In a robot joint, a toothed steel brake star sits on the motor's shaft between two of these. When the brake catches at speed, the star must slip so that the gear survives.

- Shaft: 21.96 mm across, with two flats 20.6 mm apart. The part may not turn on it.
- Star: 2 mm stainless sheet, body 39 mm across. The star and these two parts share 4 mm of shaft length.
- A disc spring, 34.6 mm across, presses the stack together with 450 N, against a circlip on the shaft.
- The star must slip at 1.42 N m, shared by its two faces, and slip alike every time.
- The brake's pin comes in to 20.3 mm from the axis.
- Lightly oiled at assembly, then closed in.
- 60 a year.

Steady friction against stainless steel decides the material: phosphor bronze, oiled, which doesn't seize on it. The shape is flat, so it is laser cut from 1 mm sheet and tumbled to take off the burr. Two of 1 mm and the 2 mm star fill the 4 mm.

At 35 mm outside it covers the whole disc spring and stays 2.8 mm short of the brake pin. The rubbing ring from 22.2 to 35 mm has a mean radius of 14.3 mm. Two faces at 450 N then slip at 1.42 N m with a friction of 0.11, which suits oiled bronze. The pressure is 0.8 MPa.

The bore has two flats 20.8 mm apart, so the shaft drives the washer and only the star slips. Half the torque puts about 95 N on each flat, little for a 1 mm edge.

The model, in build123d:

```python
"""Large clutch washer. Keyed on the shaft's flats, so that only the star slips, and neither spring nor circlip carries torque."""

import math
from collections import namedtuple
from types import SimpleNamespace
from build123d import *

CLUTCH_WASHER_T = 1
Clutch = namedtuple("Clutch", "d thick free fitted")  # the disc spring under a brake star
Guide = namedtuple("Guide", "thick pin m screw")  # the steel block that takes the blow on a brake pin
LARGE = SimpleNamespace(
    name="Large", d=118, port_z=66, port_x=70, rim_z=103, top_z=128.5, room=108, pillar_r=49, pillar_angles=(45, 135, 225, 315),
    socket=106, socket_l=10, band=10, m=4, screws=8, radial_l=12, radial_z=4.8,
    # size 25 strain wave unit
    spline=85, teeth=64, spline_z=5, ring_z=17, brim_z=36, seat_z=39, race=90, gear=110, output_pcd=77, gear_pcd=102, screw_l=30,
    # frameless motor, shaft and bearings 6805
    stator=85, air=63, rotor=51, stack_z=45.5, stack=16, winding=5.5, stator_rim=2.2, wall_z=69, floor_z=78,
    bearing=(25, 37, 7), inner_ring=28.8, cam_seat=28, tail=22, shaft_bore=18.5, tube=18, tube_bore=14,
    # brake, encoders and board
    clutch=Clutch(34.6, 0.7, 1.7, 1.1), groove=21, circlip=1.2, flats=20.6,  # 450 N on two keyed washers of oiled bronze slips at 143 N m at the joint: the load asks 115, the gear bears 157
    star_z=81.5, star=46, guide=Guide(6, 5, 3, "Button screw M3x16"), solenoid=(20, 12, 10), solenoid_r=29.5, brake_angle=180, brake_lead=205,
    code_disc=44, code_r=19, magnet=28, lead_r=37, lead_hole=12, motor_lead=250,
    board_z=93, board=106, board_hole=19, upper_pillar=20, sockets=((0, 30), (26, 0), (11, -39)), brake_socket_r=37, pegs=[(29.7, -3.75), (29.7, 3.75)],
    bundle=4, tie_z=113)
CUT = Mode.SUBTRACT
ON_BASE = (Align.CENTER, Align.CENTER, Align.MIN)
HERE = Location()


def rod(d, z0, z1, *places, mode=Mode.ADD):
    with Locations(*[at * Pos(0, 0, z0) for at in places or [HERE]]):
        Cylinder(d / 2, z1 - z0, align=ON_BASE, mode=mode)


j = LARGE

with BuildPart() as washer:
    with BuildSketch(mode=Mode.PRIVATE) as bore:
        Circle(j.tail / 2 + 0.1)
        Rectangle(2 * j.tail, j.flats + 0.2, mode=Mode.INTERSECT)
    rod(math.ceil(j.clutch.d), 0, CLUTCH_WASHER_T)
    extrude(bore.sketch, CLUTCH_WASHER_T, mode=CUT)

result = washer.part
```
